In each pole of a 1,600 A breaker, four spring-loaded fingers press on contacts fixed to a copper terminal. This is the fixed side. A separate arcing pair between the fingers touches first and parts last, so these faces are spared most of the arc. They must still not weld if someone closes onto a fault.

Measure from the pole's middle line. The finger tips are 7.6 mm wide and 14 long, silver-nickel, centred 8.4 and 16.8 mm to each side. Each brings 360 A at about 33 N. When closed, their faces stand 4 mm above the terminal. The arcing contact in the middle reaches 3.8 mm to each side. A steel arc runner starts 8.5 mm beyond the centre of the finger tips.

The contact is joined to the terminal over its whole underside. Air round the breaker is at 40 °C. With three poles in a breaker and 1,200 breakers a year, keep the number of pieces low.

Welding decides the material. Silver tin oxide carries current nearly as well as silver, but its oxide grains keep two pressed faces from fusing. The oxide won't dissolve in molten silver, so the piece is pressed from powder and sintered, which also gives its final shape without cutting.

One contact lies under each pair of fingers. A pole needs two instead of four, and a breaker six: 7,200 a year, enough for a press tool.

The size is 16.8 × 16 × 4 mm. The two finger tips span 16 mm, so 0.4 remains at each side, and 1 mm at each end of their 14 mm length. The inner edge stops 0.4 mm short of the arcing contact, and the end 0.5 mm short of the arc runner. The 4 mm thickness brings the face to the height at which the fingers close.

The underside is flat, so that braze can join it over its full area and pass 720 A and its heat into the terminal. But braze hardly wets tin oxide, and would hold a piece made of it throughout only in patches. So the lowest 0.5 mm is fine silver, pressed and sintered in one with the rest, which leaves 3.5 mm of silver tin oxide above it. The silver is paler, and shows which face goes down: upside down, the contact could weld.

The part in CadQuery (millimetres):

```python
"""Fixed contact."""

import cadquery as cq

TIP_L = 16
TIP_T = 4
FINGER_PITCH = 8.4


def contact_tip(wide, long):
    return cq.Workplane("XY").rect(wide, long).extrude(TIP_T).edges("|Z").fillet(1)


def make_fixed_contact():
    """Silver tin oxide, which resists welding; one lies under each pair of main fingers.

    Its lowest 0.5 is fine silver, which braze wets.
    The origin is the middle of its underside, 12.6 to one side of the pole's middle line."""
    return contact_tip(2 * FINGER_PITCH, TIP_L)


result = make_fixed_contact()
```
